A capsule slip ring in a hollow shaft carries the leads through a turning wrist joint. Its case turns with the shaft; something must keep its rotor still. Datum: the end face of the fixed bearing boss, with plus pointing outward.

- Boss: 31 mm across.
- Bearing flange: 28 mm across, 1.1 mm proud of the boss.
- Turning nut: 20 mm across flats, up to +3.5 mm. The shaft ends at +4.3 mm.
- Shaft bore: 12.5 mm.
- Slip ring: the case ends at -2.5 mm. From there to +0.5 mm its 8 mm rotor has two flats, 4.6 mm apart.
- The rotor's lead is 2.2 mm thick, leaves along the axis and already has its plug on.
- Room under the cover: 35 mm across, up to +7.5 mm.
- Only the slip ring's friction loads it. It must come off for service.
- 100 a year.

The rotor's flats lie inside the shaft, below the turning nut, so the part has to reach over the nut and down into the bore. I make it a cup with two prongs. The load is tiny and the shape awkward to machine, so it is sintered from PA12 and smoothed.

The skirt stands on the boss's face and overlaps its side by 3 mm with 0.1 mm of play, which centres it. A little silicone holds it and lets go for service.

The cup's floor is 1.5 mm thick and clears the shaft's end by 0.5 mm. The prongs reach down to -2 mm, 0.5 mm short of the case, and hold 2.5 mm of the flats. They are 11.7 mm across in the 12.5 mm bore, so nothing rubs.

The slot between them is 4.8 mm wide, 0.1 mm more than the rotor on each side. It runs out through floor and skirt on one side, so the lead slips in sideways with its plug on.

The part in CadQuery (millimetres):

```python
"""Roll fork. The boss's end face, from which the brief measures, lies at z = 17; outward is +z."""

import cadquery as cq

END_PLAY = 0.05
PRELOAD = 0.01
DRAW_IN = END_PLAY + PRELOAD
ROLL_BEARING = (17, 26, 5, 28, 1.1, 19.8, 0)
NUT_T = 2.5
HUB_R = 20
HUB_GAP = 2
FORK_T = 1.5
FORK_WALL = 1.2
FORK_GAP = 0.5
BOND = 0.1

# the roll hub: the span of its bearings' seat, the radius of its boss, and its slip ring
SPAN = 15
BOSS = 15.5
RING_D = 12.4
RING_LENGTH = 19.5
RING_FLATS = 4.6
RING_STEP = -5

rim = HUB_GAP + SPAN
nut = rim + ROLL_BEARING[4] - DRAW_IN
end = nut + DRAW_IN + NUT_T + 0.7


def over_boss():
    """A skirt that stands on the boss and is centred round it."""
    inside = ROLL_BEARING[3] / 2 + FORK_GAP
    return [(inside, rim), (BOSS + BOND, rim), (BOSS + BOND, rim - 3), (BOSS + BOND + FORK_WALL, rim - 3)]


def make_roll_fork():
    """A cup over the nut, with two prongs that reach into the shaft and take the slip ring's rotor between them. The slot is open, so the lead slips in from the side."""
    skirt = over_boss()
    floor = end + FORK_GAP
    tip = RING_STEP + RING_LENGTH + FORK_GAP
    prong = RING_D / 2 - 0.35
    slot = RING_FLATS / 2 + 0.1
    top = floor + FORK_T

    profile = [(0, tip), (prong, tip), (prong, floor), (skirt[0][0], floor), *skirt, (skirt[-1][0], top), (0, top)]
    cup = cq.Workplane("XZ").polyline(profile).close().revolve(360, (0, 0), (0, 1))
    opening = (
        cq.Workplane("XY", origin=(-prong - 0.5, 0, 0))
        .box(HUB_R + prong + 0.5, 2 * slot, top, centered=(False, True, False))
    )
    return cup.cut(opening)


result = make_roll_fork()
```
